A small box on a robot's base holds the cells that keep the encoders' count. This part is its lower half. Datum: the centre of the seat, X towards the robot, Z up; all in mm.

- Seat: a flat casting with four M5 threads on 70 (X) × 130 (Y).
- A stop block stands at X 51.
- Circuit board, 60 × 100, on four 10 mm press-in standoffs (4.2 holes) on 50 × 90, centred at Y 6.
- Its cable leaves downwards at (0, −66) through a grommet for a 16 hole.
- Hood: 100 × 194, top at Z 114, 1.5 thick. It has only a front wall, ending at Z 35, and a rear wall, ending at Z 1. Four M4 screws come down through it on 74 × 170 into press-in nuts (5.4 holes).
- The cells need ventilation.
- Indoor dust; no load beyond handling. 400 a year.

The hood brings a top, a rear wall and most of a front. What is missing is a floor, two sides, the lower front and something for the hood's screws to hold. One laser-cut blank of 1.5 mm DC01 gives all of these with five folds.

The sides stand at the hood's full 194 mm width and end at Z 112.5, directly under its top. Each turns inwards in a 22 mm lip that carries two press-in nuts. The sides are 93 mm long and leave 2 mm to the hood's walls at each end.

A 34 mm upstand closes the front, 1 mm below the hood's edge. Its outer face is at X 50, so it clears the stop block by 1 mm. It is 184 mm wide, 3.5 mm short of each side, so the folds don't meet in the corners.

The floor has holes for four screws, four standoffs and the cable's grommet. A 5 mm hole low in each side ventilates the cells.

The part in build123d (millimetres):

```python
"""Battery tray."""

from build123d import *

def corners_of(length, width, centre=(0, 0)):
    """The four corners of a rectangle."""
    return [(centre[0] + i * length / 2, centre[1] + j * width / 2) for i, j in ((1, 1), (-1, 1), (-1, -1), (1, -1))]


CLEAR = {3: 3.4, 4: 4.5, 5: 5.5, 6: 6.6, 8: 9.0, 10: 11.0, 12: 13.5, 16: 18.0}
BATTERY_BOX = (100, 194, 114)
SHEET_T = 1.5
BEND_R = 1.5
TRAY_LIP, TRAY_UPSTAND = 22, (184, 34)
TRAY_SCREWS = corners_of(70, 130)
HOOD_SCREWS = corners_of(74, 170)
TRAY_CABLE, TRAY_CABLE_D = (0, -66), 16
TRAY_VENT_Z, TRAY_VENT_D = 18, 5  # one in each side
BOARD_Y = 6
BOARD_SCREWS = corners_of(50, 90)
SIDES = {"+X": Vector(1, 0, 0), "-X": Vector(-1, 0, 0), "+Y": Vector(0, 1, 0), "-Y": Vector(0, -1, 0), "+Z": Vector(0, 0, 1), "-Z": Vector(0, 0, -1)}


def spot(side, level, point):
    """The point on a face: level along the side's axis, and the two other coordinates in their order."""
    coordinates = list(point)
    coordinates.insert("XYZ".index(side[1]), level)
    return Vector(*coordinates)


def on(side, level, point=(0, 0)):
    """A place on a face, with its Z pointing out to that side."""
    return Plane(spot(side, level, point), x_dir=(0, 1, 0) if side[1] == "X" else (1, 0, 0), z_dir=SIDES[side]).location


def moved(points, by):
    return [(a + by[0], b + by[1]) for a, b in points]


def rod(side, low, high, d, point=(0, 0)):
    """A cylinder along a side's axis, between two levels."""
    return Solid.make_cylinder(d / 2, abs(high - low), Plane(on("+" + side[-1], min(low, high), point)))


def outline(points, radius=0):
    """A polygon with rounded corners; a third number gives a corner its own radius."""
    with BuildSketch() as sketch:
        Polygon(*[p[:2] for p in points], align=None)
        for p in points:
            if r := p[2] if len(p) > 2 else radius:
                fillet(sketch.vertices().sort_by_distance((*p[:2], 0))[0], r)
    return sketch.sketch.face()


def laid_on(face, axis, level):
    """A flat shape moved to a level along an axis; its two coordinates are the other two in their order."""
    plane = {"X": Plane.YZ.offset(level), "Y": Plane.XZ.offset(-level), "Z": Plane.XY.offset(level)}[axis]
    return plane * face


def prism(face, axis, low, high):
    return Solid.extrude(laid_on(face, axis, low), SIDES["+" + axis] * (high - low))


def folded(outside, inside, axis, width):
    """Sheet bent to a section, given by its outer and inner corners; the ends stay square."""
    bend = lambda points, radius: [(*p, radius if 0 < k < len(points) - 1 else 0) for k, p in enumerate(points)]
    return prism(outline(bend(outside, BEND_R + SHEET_T) + bend(inside, BEND_R)[::-1]), axis, -width / 2, width / 2)


CLINCH_HOLE, STANDOFF_HOLE = 5.4, 4.2
TRAY_L, TRAY_H = BATTERY_BOX[0] - 2 * (SHEET_T + BEND_R) - 1, BATTERY_BOX[2] - SHEET_T
TRAY_FLOOR_HOLES = [(TRAY_SCREWS, CLEAR[5]), ([TRAY_CABLE], TRAY_CABLE_D), (moved(BOARD_SCREWS, (0, BOARD_Y)), STANDOFF_HOLE)]

y, t, h = BATTERY_BOX[1] / 2, SHEET_T, TRAY_H
with BuildPart() as tray:
    add(folded([(y - TRAY_LIP, h), (y, h), (y, 0), (-y, 0), (-y, h), (TRAY_LIP - y, h)],
               [(y - TRAY_LIP, h - t), (y - t, h - t), (y - t, t), (t - y, t), (t - y, h - t), (TRAY_LIP - y, h - t)], "X", TRAY_L))
    x, (width, height) = BATTERY_BOX[0] / 2, TRAY_UPSTAND
    add(folded([(0, 0), (x, 0), (x, height)], [(0, t), (x - t, t), (x - t, height)], "Y", width))
    add([rod("Z", -1, 3, d, p) for points, d in TRAY_FLOOR_HOLES for p in points], mode=Mode.SUBTRACT)
    add([rod("Z", h - 3, h + 1, CLINCH_HOLE, p) for p in HOOD_SCREWS], mode=Mode.SUBTRACT)
    add(rod("Y", -y - 1, y + 1, TRAY_VENT_D, (0, TRAY_VENT_Z)), mode=Mode.SUBTRACT)

result = tray.part
```
